The driven and steered wheel of a pallet robot hangs from an upright member at its side. That member holds the wheel's reducer on one face and the motor on the other. Datum: the wheel's axle, 115 mm above the floor; sideways from the wheel's middle plane.

- Reducer: its face is 40 mm from the middle plane. It has a 70 mm pilot 5 mm long and six M8 threads on a 112 mm circle.
- Motor: it sits flat on the other face with a 70 mm pilot 5 mm long. Its flange, 162 mm in diameter, has six M6 screws on a 148 mm circle.
- Above, it is welded to a level plate whose underside is 123 mm over the axle.
- The tyre's side is 35 mm from the middle plane, and the edge of the wheel's hub 37.5 mm.
- Load: 3.7 kN upward and 3 kN sideways at the tyre's contact with the floor.
- At least 25 mm floor clearance; −30 °C.
- 60 a year.

The side force rules here. At the upper weld, 238 mm above the floor, 3 kN gives 714 N m, and the wheel load on its 47.5 mm offset adds 176 N m. A plate 168 mm wide and 15 mm thick has 168 × 15²/6 = 6,300 mm³, so it sees 141 MPa. S235 carries that, ordered in grade J2 for the cold; 12 mm would reach about 220 MPa and leave nothing in hand.

The outline is a straight-sided plate that ends in an 84 mm radius about the axle. That leaves 7 mm of steel outside the motor's screw holes and 31 mm of floor clearance. The reducer-side face is 5 mm from the tyre and 2.5 mm from the hub.

A single 70 mm bore takes both pilots, 5 mm from each side, so motor and reducer are centred on each other. The reducer's screws are countersunk, because the motor's flange covers them. The motor's six M6 holes are tapped in the plate. It is laser cut, bored and tapped, then welded to the level plate, and only after that zinc plated: zinc under the weld would make it porous and give off harmful fumes.

The model, in OpenSCAD:

```openscad
// Wheel leg. Drawn about the wheel's axle, with -y up. z = 0 is the reducer's side, 40 mm from the wheel's middle plane, and z runs toward the motor.
// A 6 mm fillet on each side joins it to the level plate above.

$fn = 96;

SCREW_D = 8;
CLEAR = 9;
WHEEL_D = 230;
REDUCER_PCD = 112;
LEG_T = 15;
LEG_BORE = 70;
LEG_R = 84;
LEG_FOOT_Z = 238;
MOTOR_PCD = 148;
eps = 0.01;

module circle_of(pcd, count, start = 0) {
    for (k = [0 : count - 1])
        rotate(start + 360 * k / count)
            translate([pcd / 2, 0])
                children();
}

// For ISO 10642 heads.
module countersink(d, clear, depth) {
    head_r = 1.12 * d + 0.05;
    sink = head_r - clear / 2;

    translate([0, 0, -eps])
        cylinder(d = clear, h = depth + 2 * eps);
    translate([0, 0, depth - sink])
        cylinder(r1 = clear / 2, r2 = head_r + eps, h = sink + eps);
}

module leg_profile() {
    foot_y = WHEEL_D / 2 - LEG_FOOT_Z;

    difference() {
        union() {
            translate([-LEG_R, foot_y])
                square([2 * LEG_R, -foot_y]);
            circle(LEG_R, $fn = 360);
        }
        circle(d = LEG_BORE);
        circle_of(MOTOR_PCD, 6)
            circle(d = 6);
    }
}

module leg() {
    difference() {
        linear_extrude(LEG_T)
            leg_profile();
        circle_of(REDUCER_PCD, 6, 30)
            countersink(SCREW_D, CLEAR, LEG_T);
    }
}

leg();
```
